Floor pan of a 1 kg wheeled toy robot, 50,000 a year. It carries drives, casters and cell, and closes the skirt from below. Datum: the table under the robot's middle; x sideways, y rearwards, z up, in mm.
- Skirt: rim at z 15, 188 by 173 outside, wall 1.8. Its six posts for 2.6 mm screws, driven from below, have their faces at (±79, 0, 59) and (±34, ±67, 35).
- Wheels: 45 diameter, 11 wide, at x ±65, axle at z 22.5.
- Drive feet: undersides at z 21.3, at (50, −18), (50, 59.5), (25, 52.5), and the same turned half round; 50 N each.
- Casters at y ±67.5: stems 5.7 thick from z 15.6 to 33.6, sweep 22.3 across; the rear one drops 1, and rises 3.5 against a spring 7 across and 8 long.
- Cell 18.4 by 68, changed from below through a door whose M3 screw pulls 830 N. It unplugs at the door: its connector, 25 by 9.9 by 7, lies above it, and the lead goes on up into the body with a housing of 7.4 by 9.9.
- Door: 71.6 by 23.6, 2 thick, with a foam pad 3 thick under the cell, two hooks 8 wide at x ±20 on its front edge, and a tongue 10.6 wide that runs back to y 24.3. The screw sits at (0, 19) in a cup 9.4 across, which rises 2.4 above the plate.
- At least 5 clear of the table. The rim shows, in the accent colour.

Almost everything here stands upright on a floor, so one ABS moulding from a mould that opens along z can do it all. The 2 mm floor has its underside at z 6, and a lip reaches 2.5 mm up inside the skirt's rim.

Six tubes rise to the skirt's posts and let 10 mm screws sink deep inside them. The wheel slots are 38 by 14 mm; a wheel is 34 mm long where it passes the floor's upper face. The drives stand on 5.4 mm posts, braced by crossed ribs 8 mm high. The casters turn in 24 mm wells, under long bearing bosses.

The cell lies in a pocket of 70 by 22 mm. Screw threads in ABS would wear out with each change of cell, so the nut is a steel plate of 7 by 7 by 2.4 mm, tapped M3, in a square pocket of 7.15 mm with 6.5 mm of plastic under it. The screw squeezes that plastic between plate and door. A plain M3 nut would do with a boss of 9 mm, but its face has only 15 mm²: 830 / 15 = 55 MPa, where ABS yields at about 45, so it would sink in and the screw would work loose. The plate's face has 41 mm²: 830 / 41 = 20 MPa. Its boss is 12.5 mm thick, which leaves 1.1 mm of wall at the pocket's corners. The outside is sprayed.

CAD program (CadQuery, mm):

```python
"""Tray."""

import math
import cadquery as cq

LEFT, RIGHT = 1, -1  # the robot's own sides, along x
FRONT, REAR = -1, 1  # the tray's ends, along y
SIDES = (LEFT, RIGHT)
Z = cq.Vector(0, 0, 1)
WALL = 2.0
THIN = 1.5
SLOPE = math.tan(math.radians(0.7))  # least draft
PLAY, RUNS = 0.15, 0.2  # beside a trapped piece; on the diameter of a moulded bearing
LUG = 2.4  # thickness of the drives' feet
POST_FACE = LUG / 2 + 0.02
BIG = (2.6, 2.1, 2.9, 5.4)
WELL_D, WELL_FLOOR = 5.4, 2.0
TRAY = ((3.5, 82.5, 75, 2.7), (6.5, 88.5, 81, 2.7), (10, 91.8, 84.3, 2.7), (15, 93.1, 85.5, 2.7), (21, 93.3, 85.7, 2.7))
TRAY_LIP = ((14, 92.2, 84.6, 2.7), (17.5, 91.8, 84.2, 2.7))
HIP_TOP = 152
TRAY_BOTTOM, TRAY_RIM = 6, 15
TRAY_FLOOR = TRAY_BOTTOM + WALL
TOWERS = [(side * 79, 0, 59) for side in SIDES] + [(side * 34, end * 67, 35) for end in (FRONT, REAR) for side in SIDES]
CASTER_Y = 67.5
CASTER_WELL_D = 24
CASTER_TOP = 15.6
CASTER_STEM = (5.7, 18)
CASTER_COLLAR = (7, 0.6)
CASTER_DROP, CASTER_RISE, CASTER_SPRING, CASTER_SPRING_LENGTH = 1, 3.5, (0.45, 7, 5, 14), 8
POCKET = (70, 22)
POCKET_TOP = 28.5
CELL = (18.4, 68)
CRADLE_X = 30
PLUG_BAY = (52, 11, 7.2)
LEAD_HOLE_X, LEAD_HOLE = -21, (8.4, 10.3)  # it passes the Micro-Fit housing of the cell's lead, 7.4 x 9.9
DOOR_SCREW_Y, DOOR_TAB_X, DOOR_CUP = 19, 20, (9.4, 2.4)
DOOR_BORE = 3.2
# The nut is a square steel plate, tapped M3: 830 N put 20 MPa on the boss under it, where a plain nut would put 55
NUT_SIDE, NUT_HEIGHT, NUT_FLOOR, NUT_BOSS_D, NUT_KEEPER_X = 7, 2.4, 6.5, 12.5, 6.5
POST_RIB = (7.5, 8)  # reach and height of the ribs round the drives' posts
CASE_WALL = 1.8
WHEEL_D = 45
WHEEL_WIDTH = 11
TRACK = 130
DRIVE_X = 43
DRIVE_FEET = [(-18, 7), (59.5, 7), (52.5, -18)]


def sin(degrees):
    return math.sin(math.radians(degrees))


def cos(degrees):
    return math.cos(math.radians(degrees))


def cone(at, way, d, length, lean=1):
    """A round feature of diameter d at its start; it widens (1) or narrows (-1) by the draft."""
    return cq.Workplane(obj=cq.Solid.makeCone(d / 2, d / 2 + lean * SLOPE * length, length, cq.Vector(at), way))


def block(x, y, z, lean=0):
    """A box over three spans. It has these sizes at the first z, and leans like a cone towards the second."""
    long, wide, high = abs(x[1] - x[0]), abs(y[1] - y[0]), z[1] - z[0]
    grow = 2 * lean * SLOPE * abs(high)
    return (
        cq.Workplane(origin=(sum(x) / 2, sum(y) / 2, z[0]))
        .rect(long, wide)
        .workplane(offset=high)
        .rect(long + grow, wide + grow)
        .loft(ruled=True)
    )


def about(middle, size):
    return middle - size / 2, middle + size / 2


ALL = about(0, 700)


def eased(rows, step):
    """Rows at even steps, on curves that pass through the given ones and never overshoot them."""
    spans = [math.hypot(b[0] - a[0], max(abs(v - u) for u, v in zip(a[1:3], b[1:3]))) for a, b in zip(rows, rows[1:])]
    rates = [[(v - u) / h for u, v in zip(a, b)] for a, b, h in zip(rows, rows[1:], spans)]
    slopes = [rates[0], *([2 * p * q / (p + q) if p * q > 0 else 0 for p, q in zip(a, b)] for a, b in zip(rates, rates[1:])), rates[-1]]
    out, count = [], round(sum(spans) / step)
    for i in range(count + 1):
        s, k = i * sum(spans) / count, 0
        while k < len(spans) - 1 and s > spans[k]:
            s, k = s - spans[k], k + 1
        t, h = s / spans[k], spans[k]
        out.append([(1 + 2 * t) * (1 - t) ** 2 * a + t * (1 - t) ** 2 * h * p + t * t * (3 - 2 * t) * b + t * t * (t - 1) * h * q
                    for a, b, p, q in zip(rows[k], rows[k + 1], slopes[k], slopes[k + 1])])
    return out


def loop(points):
    edge = cq.Edge.makeSpline(points, periodic=True, parameters=list(range(len(points) + 1)))
    return cq.Wire.assembleEdges([edge])


def skin(rows, inset, seam=90, step=3):
    """A smooth body lofted through rows, inset under its skin; seam is the bearing at which its sections close."""
    count, grid, sections = 24, [], []
    turns = [seam + 360 * k / count for k in range(count)]
    for z, width, depth, full in eased(rows, step):
        reach = [(abs(cos(t)) ** full + abs(sin(t)) ** full) ** (-1 / full) for t in turns]
        grid.append([cq.Vector(width * r * cos(t), depth * r * sin(t), z) for t, r in zip(turns, reach)])
    for i, ring in enumerate(grid):
        below, above = grid[max(i - 1, 0)], grid[min(i + 1, len(grid) - 1)]
        points = [p - (ring[(k + 1) % count] - ring[k - 1]).cross(above[k] - below[k]).normalized() * inset for k, p in enumerate(ring)]
        if i in (0, len(grid) - 1):
            level = sum(q.z for q in points) / count
            points = [cq.Vector(p.x, p.y, level) for p in points]
        sections.append(loop(points))
    return cq.Workplane(obj=cq.Solid.makeLoft(sections))


def add_posts(body, places, depth, screw=BIG):
    """Screw bosses that run from their faces down into the floor."""
    for at in places:
        body = body.union(cone(at, -Z, screw[3], at.z - TRAY_BOTTOM - 1))
    for at in places:
        body = body.cut(cone(at, -Z, screw[1], depth, -1))
    return body


def add_wells(body, places):
    """Tubes that run from their floors down and out through the wall."""
    for x, y, z in places:
        body = body.union(cone((x, y, z), -Z, WELL_D + 2 * THIN, z - TRAY_BOTTOM - 1))
        body = body.cut(cone((x, y, z - WELL_FLOOR), -Z, WELL_D, 90))
        body = body.cut(cq.Workplane(origin=(x, y, z)).circle(BIG[2] / 2).extrude(-3))
    return body


DRIVE_SEATS = [cq.Vector(side * (DRIVE_X + z), side * x, WHEEL_D / 2 - POST_FACE) for side in SIDES for x, z in DRIVE_FEET]
CASTER_CEILING = {FRONT: CASTER_TOP, REAR: CASTER_TOP - CASTER_COLLAR[1] + CASTER_RISE}
CASTER_BOSS_TOP = {FRONT: CASTER_TOP + CASTER_STEM[1] - 2 * PLAY, REAR: CASTER_TOP + CASTER_STEM[1] - CASTER_DROP}
DOOR_SEAT = TRAY_BOTTOM + DOOR_CUP[1]
NUT_SEAT = cq.Vector(0, DOOR_SCREW_Y, DOOR_SEAT + WALL + NUT_FLOOR)
NUT_KEEPER = NUT_SEAT + cq.Vector(NUT_KEEPER_X, 0, NUT_HEIGHT + 0.1)  # a screw whose washer reaches over the nut


def cell_pocket(grow):
    return block(about(0, POCKET[0] + 2 * grow), about(0, POCKET[1] + 2 * grow), (TRAY_FLOOR, POCKET_TOP + grow), -1)


def plug_bay(grow):
    long, wide, high = PLUG_BAY
    return block(about(0, long + 2 * grow), about(0, wide + 2 * grow), (POCKET_TOP - 0.5, POCKET_TOP + high + grow), -1)


def caster_well(end, grow):
    top = CASTER_CEILING[end] + grow
    return cone((0, end * CASTER_Y, top), -Z, CASTER_WELL_D + 2 * grow, top - TRAY_BOTTOM + (0.5 if grow < WALL else -1.8))


def caster_bore(end, grow):
    """The stem's bearing; the rear one widens to the seat of its spring."""
    top = CASTER_BOSS_TOP[end]
    stem = CASTER_STEM[0] - 2 * SLOPE * (top - CASTER_TOP - CASTER_RISE * (end == REAR))
    bore = cone((0, end * CASTER_Y, top), -Z, stem + RUNS + 2 * grow, top - CASTER_CEILING[end] - grow / 2)
    if end == FRONT:
        return bore
    seat = cone((0, end * CASTER_Y, CASTER_TOP + CASTER_SPRING_LENGTH + grow), -Z, CASTER_SPRING[1] + 0.6 + 2 * grow, CASTER_SPRING_LENGTH - CASTER_RISE + 1)
    return bore.union(seat)


def door_outline(z):
    plate = block(about(0, POCKET[0] + 2), about(0, POCKET[1] + 2), z)
    return plate.union(block(about(0, 11), (0, DOOR_SCREW_Y + 5.5), z))


def door_cup(grow, higher=0.0):
    return cone((0, DOOR_SCREW_Y, TRAY_FLOOR), Z, DOOR_CUP[0] + 2 * grow, DOOR_CUP[1] + higher, -1)


def nut_pocket():
    """The square that keeps the nut from turning."""
    side, high = NUT_SIDE + PLAY, NUT_KEEPER.z - NUT_SEAT.z
    top = side + 2 * high * math.tan(math.radians(1))
    return cq.Workplane(origin=NUT_SEAT.toTuple()).rect(side, side).workplane(offset=high).rect(top, top).loft(ruled=True)


# The shell, its lip and its hollow
tray = skin(TRAY, 0).intersect(block(ALL, ALL, (TRAY_BOTTOM, TRAY_RIM)))
tray = tray.union(skin(TRAY_LIP, 0))
tray = tray.cut(skin(TRAY, WALL + 0.3).intersect(block(ALL, ALL, (TRAY_FLOOR, HIP_TOP))))
tray = add_wells(tray, TOWERS)

# The drives' posts and their ribs
reach, high = POST_RIB[0], (TRAY_FLOOR + POST_RIB[1], TRAY_FLOOR - 0.5)
for at in DRIVE_SEATS:
    tray = tray.union(block(about(at.x, 2 * reach), about(at.y, 1.2), high, 1))
    tray = tray.union(block(about(at.x, 1.2), (at.y, at.y + math.copysign(reach, at.y)), high, 1))
tray = add_posts(tray, DRIVE_SEATS, 13)

# The casters
for end in (FRONT, REAR):
    tray = tray.union(caster_well(end, WALL)).union(caster_bore(end, CASE_WALL))
    tray = tray.cut(caster_well(end, 0)).cut(caster_bore(end, 0))

# The cell's pocket, and the door's screw and nut
tray = (
    tray.union(cell_pocket(WALL + 0.2))
    .union(plug_bay(WALL))
    .union(block(about(0, 15), (POCKET[1] / 2, DOOR_SCREW_Y + 7.5), (TRAY_FLOOR, TRAY_FLOOR + WALL)))
    .union(door_cup(WALL, CASE_WALL))
    .union(cone((0, DOOR_SCREW_Y, NUT_KEEPER.z), -Z, NUT_BOSS_D, NUT_KEEPER.z - DOOR_SEAT))
)
tray = add_posts(tray, [NUT_KEEPER], 8.3)
tray = (
    tray.cut(cell_pocket(0))
    .cut(plug_bay(0))
    .cut(door_outline((TRAY_BOTTOM - 1, TRAY_FLOOR)))
    .cut(door_cup(0.3))
    .cut(cone(NUT_SEAT, -Z, DOOR_BORE, NUT_FLOOR))
    .cut(nut_pocket())
)
for side in SIDES:
    tray = tray.cut(block(about(side * DOOR_TAB_X, 8.6), (-POCKET[1] / 2 + 1, -POCKET[1] / 2 - 2.8), (TRAY_BOTTOM - 1, TRAY_FLOOR + 2.6), -1))

# The cell's cradles
cell_z = POCKET_TOP - CELL[0] / 2
cell = cq.Workplane("YZ", origin=(-POCKET[0] / 2, 0, cell_z)).circle(CELL[0] / 2 + 0.1).extrude(POCKET[0])
for side in SIDES:
    rib = block(about(side * CRADLE_X, 1.2), about(0, POCKET[1] + 1), (cell_z + 0.5, POCKET_TOP + 0.5), 1)
    tray = tray.union(rib.cut(cell))
tray = tray.cut(block(about(LEAD_HOLE_X, LEAD_HOLE[0]), about(0, LEAD_HOLE[1]), about(POCKET_TOP + PLUG_BAY[2], 3 * WALL)))

# The wheels' openings
wheels = (
    cq.Workplane(origin=(0, 0, TRAY_BOTTOM))
    .pushPoints([(side * TRACK / 2, 0) for side in SIDES])
    .rect(WHEEL_WIDTH + 3, 38)
    .extrude(WALL)
    .edges("|Z")
    .fillet(2)
)
result = tray.cut(wheels)
```
